- Keeps water and grit off a pool robot's charging socket, and must not get lost while charging.
- Datum: mouth of the collar round the socket. The collar is 7 mm deep, with a bore of 12.15 mm at the mouth and 12 mm at its floor. The socket stands 2 mm up from that floor.
- A boss, 6 mm across at its end, stops level with the mouth 25 mm from the socket's centre. It takes a 2.9 mm screw.
- All this lies in a round well, 58.7 mm across at its mouth, on the robot's underside; the socket is 12.5 mm off its centre.
- Pulled out and pushed in by wet fingers, some hundred times a season.
- 2 m of chlorinated water. The socket is itself watertight.
- 60,000 a year.

It has to seal, bend and stay soft in chlorine, so one piece of pressed silicone does plug, strap and grip.

A long tight plug would trap air and push itself out again. I therefore seal on a land only 1 mm high, 13.4 mm across in a 12.15 mm bore. Beyond it the body narrows to less than the bore, and four ribs grip while the air slips past between them. The plug reaches 4.6 mm in, which leaves 0.4 mm over the socket, and its hollow middle lets it give. At depth the water presses it home.

A 17 mm cap, 2 mm thick, covers the mouth, with a tab at one side that reaches 12.5 mm from the centre for a fingertip. Opposite is the strap, 5 × 1.2 mm, thin enough to fold aside by 90°. It ends in an 8 mm eye with a 3.6 mm hole for the screw, so the plug hangs there while the robot charges.

CAD program (CadQuery, mm):

```python
"""Socket plug. Shuts the collar round the charging socket, and hangs on its strap when it is out; Z points into the collar."""

import cadquery as cq

SMALL_HOLE = 3.2
COLLAR_BORE = 12
PLUG_THICK = 2
STRAP = (25, 5, 1.2)
STRAP_EYE = 8

length, width, thick = STRAP
plug = cq.Workplane("XY").circle(8.5).extrude(-PLUG_THICK)
tab = cq.Workplane("XY").center(7, 0).slot2D(4 + 7, 7).extrude(-PLUG_THICK)
eye = (
    cq.Workplane("XY")
    .center(-length, 0)
    .circle(STRAP_EYE / 2)
    .circle(SMALL_HOLE / 2 + 0.2)
    .extrude(-PLUG_THICK)
)
strap = cq.Workplane("XY", origin=(-length / 2, 0, -thick)).box(
    length - STRAP_EYE / 2, width, thick, centered=(True, True, False)
)
plug = plug.union(tab).union(eye).union(strap)

# A short sealing land, so that little air is shut in, and four ribs that grip beyond it
r = COLLAR_BORE / 2
land = (
    cq.Workplane("XZ")
    .polyline([(0, 0), (r + 0.7, 0), (r + 0.7, 1), (r - 0.2, 1.6), (r - 0.3, 4.6), (3.5, 4.6), (3.4, 1), (0, 1)])
    .close()
    .revolve(360, (0, 0, 0), (0, 1, 0))
)
plug = plug.union(land)
rib = (
    cq.Workplane("XZ")
    .polyline([(r - 1, 0.5), (r + 0.65, 0.5), (r + 0.55, 3.8), (r - 0.4, 4.5), (r - 1, 4.5)])
    .close()
    .extrude(0.9, both=True)
)
for angle in (45, 135, 225, 315):
    plug = plug.union(rib.rotate((0, 0, 0), (0, 0, 1), angle))

result = plug
```
